The right-hand side plate of a 1.5 tonne trolley jack ties the lifting arm's shaft to the hydraulic block. Positions are (x back, z up) in mm from the floor under the front axle.

- Arm shaft: 20 mm journal, 7.5 mm long, at (326, 113). It pushes forward with up to 56 kN; the block and the front spigot push back.
- Block: M10 screws at (435, 74), (427, 50.5), (438, 27).
- Front axle: M10 at (0, 19).
- 12 mm pivot spigots at (299, 81) and (486, 123).
- Tie rods: M6 at (148, 25) and (461, 133.5).
- Castor bracket: M8 at (489, 65) and (489, 89), seated from z = 53 up.
- Carry handle: M6 screws from inside at (184.2, 48.2) and (331.8, 37.8). A link sweeps past the front one, 2.5 mm off the inner face.
- Stay under z = 85 as far back as x = 115, to pass under a car.
- Low weight; damp floors; 4,000 a year.

The plate is mostly a tension member between the shaft and the block, and it must be light, so I use aluminium 6061-T6, 8 mm thick. The shaft hole decides: 56 kN on 20 × 7.5 mm is about 370 MPa. A hole with this much metal in front of it bears about 1.5 times the alloy's 276 MPa yield, so I go no thinner.

The outline is low at the nose and rises in a curve to the shaft, where the height is needed. The tail is cut up to z = 53, level with the bracket's seat.

Laser cutting suits a flat outline at this volume. The screw holes are drilled with clearance, and the three pivot holes are reamed.

An M6 button head stands 3.3 mm high and would foul the link that passes the front carry-handle hole at 2.5 mm. Both of these holes are therefore countersunk from the inner face, for the same screw. Black anodising protects the plate.

CAD program (CadQuery, mm):

```python
"""Right-hand side plate, drawn flat: X goes back, Y is the brief's z (up), and Z runs from the outer face (0) to the inner face (8)."""

import math

import cadquery as cq

SIDES = (-1, 1)


def polar(radius, degrees):
    return cq.Vector(radius * math.cos(math.radians(degrees)), radius * math.sin(math.radians(degrees)))


PLATE_T = 8
PLATE_NOSE, PLATE_TAIL, PLATE_HEEL, PLATE_FLOOR, PLATE_NOTCH = -11, 505, 466, 10, 53
PLATE_BACK = [(PLATE_NOSE, 53), (185, 92), (318, 138), (PLATE_TAIL, 145)]
AXLE, SHAFT, LINK_PIVOT, YOKE_PIVOT = (0, 19), (326, 113), (299, 81), (486, 123)
TIE_RODS = [(148, 25), (461, 133.5)]
BLOCK_SCREWS = [(435, 74), (427, 50.5), (438, 27)]
SPIGOT_D = 12
M10_HOLE = 10.5
CARRY_HOLE, CARRY_SINK = 6.6, 13.6
CARRY_AT = cq.Vector(258, 43)
CARRY_TILT = 4
CARRY_SPAN = 148
CARRY_SCREWS = [CARRY_AT + polar(s * CARRY_SPAN / 2, -CARRY_TILT) for s in SIDES]
BRACKET_W = 32
BRACKET_SCREWS = (12, 36)
CASTOR_X = PLATE_TAIL - BRACKET_W / 2
JOURNAL_D = 20
PLATE_HOLES = [(AXLE, M10_HOLE), (SHAFT, JOURNAL_D), (LINK_PIVOT, SPIGOT_D), (YOKE_PIVOT, SPIGOT_D), *[(p, 6.6) for p in TIE_RODS],
               *[(p, M10_HOLE) for p in BLOCK_SCREWS], *[((CASTOR_X, PLATE_NOTCH + h), 8.5) for h in BRACKET_SCREWS]]

nose, waist, crest, tail = PLATE_BACK
lower = [(PLATE_TAIL, PLATE_NOTCH), (PLATE_HEEL, PLATE_NOTCH), (PLATE_HEEL, PLATE_FLOOR), (PLATE_NOSE, PLATE_FLOOR)]
plate = (
    cq.Workplane("XY")
    .moveTo(*nose)
    .threePointArc(waist, crest)
    .polyline([tail, *lower], includeCurrent=True)
    .close()
    .extrude(PLATE_T)
)
for corner, radius in zip([nose, crest, tail, *lower], (38, 70, 14, 3, 34, 4, 9)):
    plate = plate.edges("|Z").edges(cq.selectors.NearestToPointSelector((*corner, PLATE_T / 2))).fillet(radius)

for at, d in PLATE_HOLES:
    plate = plate.faces(">Z").workplane(origin=(0, 0, PLATE_T)).pushPoints([at]).hole(d)

plate = (
    plate.faces(">Z")
    .workplane(origin=(0, 0, PLATE_T))
    .pushPoints(CARRY_SCREWS)
    .cskHole(CARRY_HOLE, CARRY_SINK, 90)
)

result = plate
```
